This panel closes the robot's tail, carries the rear bumper and lets cooling air through. Datum: the centre of the hull's opening, 214 x 244 mm, x sideways and z up.

- Hull: eight M5 threads at x ±118, z -134, 14 and 134, and at x 0, z ±134. Foam between, held at 2 mm by a 10 mm spacer round each screw. The corner walls leave 127.8 mm each side, and there is room from z -146.5 to 165.
- Bumper: a channel 200 mm wide from z -111.5 to -39.5, with M6 threads at x ±70, z -95.5 and -55.5, screwed from inside. It can push inward with 940 N. An M12 cable gland sits at x 0, z -75.5.
- Air: two filters outside, 70 mm square, and one 60 mm fan behind either. All have M4 holes on a 50 mm square. Filters are changed from outside while the fan stays put. Keep them above z -20.

Outdoors, IP54. We need 200 a year.

One flat plate does all three jobs: 254 x 292 mm, laser cut from 3 mm 5052 and powder coated.

The air holes are 56 mm across, at x ±55 and z 70, well above the bumper. Each has four drilled holes for M4 clinch nuts, so a filter unscrews from outside. The fan needs screws of its own. I turn it by 45° behind one hole, which puts its four screws between the filter's, and countersink them so that the filter lies flat, though its edges cover only about half of each head.

The bumper's push reaches the hull through the spacers. Of 470 N a side, about 186 N goes up to the middle spacer, 53 mm above the channel. On a strip 60 mm wide, 186 x 53 / 90 mm³ = 110 MPa, against a yield of about 190. The strip's width is my assumption, so this needs a push test.

CAD program (FreeCAD, mm):

```python
"""Tail panel, drawn flat: x is sideways, y is the brief's z, and z points out of the hull, from the face that lies on the foam.

CARRIER_Z and CARRIER_SCREWS, for the bumper's channel, give heights above the ground; the brief's datum lies at PANEL_Z.
"""

import FreeCAD as App
import Part
from FreeCAD import Vector
from math import cos, radians, sin, sqrt

SIDES = (1, -1)  # right, left, seen from outside
CLEAR = {3: 3.4, 4: 4.5, 5: 5.5, 6: 6.6, 8: 9}
CLINCH_HOLE = {4: 5.4, 5: 6.4, 6: 8.7}
SHEET = 3
PANEL_Z = 261.5
PANEL = (254, 292)
PANEL_SCREWS = [(s * 118, z) for s in SIDES for z in (-134, 14, 134)] + [(0, e * 134) for e in SIDES]  # all clear of the bumper
VENTS_AT = [(s * 55, 70) for s in SIDES]
VENT_HOLE = 56
FAN_HOLES = 50
CARRIER_Z = (150, 222)
CARRIER_SCREWS = [(s * 70, z) for s in SIDES for z in (166, 206)]


def circle_of(count, d, z=0, start=45):
    angles = [radians(start + 360 * k / count) for k in range(count)]
    return [Vector(d / 2 * cos(a), d / 2 * sin(a), z) for a in angles]


def within(frames, places):
    return [frame + place for frame in frames for place in places]


def holes(part, places, d, depth):
    return part.cut([Part.makeCylinder(d / 2, depth, place - Vector(0, 0, depth)) for place in places])


def countersunk(part, places, d, depth):
    """Clearance holes for ISO 10642 screws."""
    part = holes(part, places, CLEAR[d], depth)
    height = 0.62 * d
    return part.cut([Part.makeCone(d / 2, 1.12 * d, height, place - Vector(0, 0, height)) for place in places])


PANEL_HOLES = [Vector(*spot, SHEET) for spot in PANEL_SCREWS]
VENTS, FAN_SCREWS = [Vector(*spot, SHEET) for spot in VENTS_AT], circle_of(4, FAN_HOLES * sqrt(2))
FAN_TURN = 45


def end_panel():
    """Closes the hull from corner to corner, and comes off with its bumper, which is screwed to it from inside."""
    width, height = PANEL
    part = Part.makeBox(width, height, SHEET, Vector(-width / 2, -height / 2, 0))
    part = part.makeFillet(2, [e for e in part.Edges if e.BoundBox.ZLength > SHEET / 2])
    part = holes(part, PANEL_HOLES, CLEAR[5], SHEET)
    part = holes(part, [Vector(x, z - PANEL_Z, SHEET) for x, z in CARRIER_SCREWS], CLEAR[6], SHEET)
    return holes(part, [Vector(0, sum(CARRIER_Z) / 2 - PANEL_Z, SHEET)], 12.4, SHEET)


panel = end_panel()
panel = holes(panel, VENTS, VENT_HOLE, SHEET)
panel = holes(panel, within(VENTS, FAN_SCREWS), CLINCH_HOLE[4], SHEET)
turned_screws = circle_of(4, FAN_HOLES * sqrt(2), start=45 + FAN_TURN)
panel = countersunk(panel, within(VENTS[:1], turned_screws), 4, SHEET)

result = panel
Part.show(result)
```
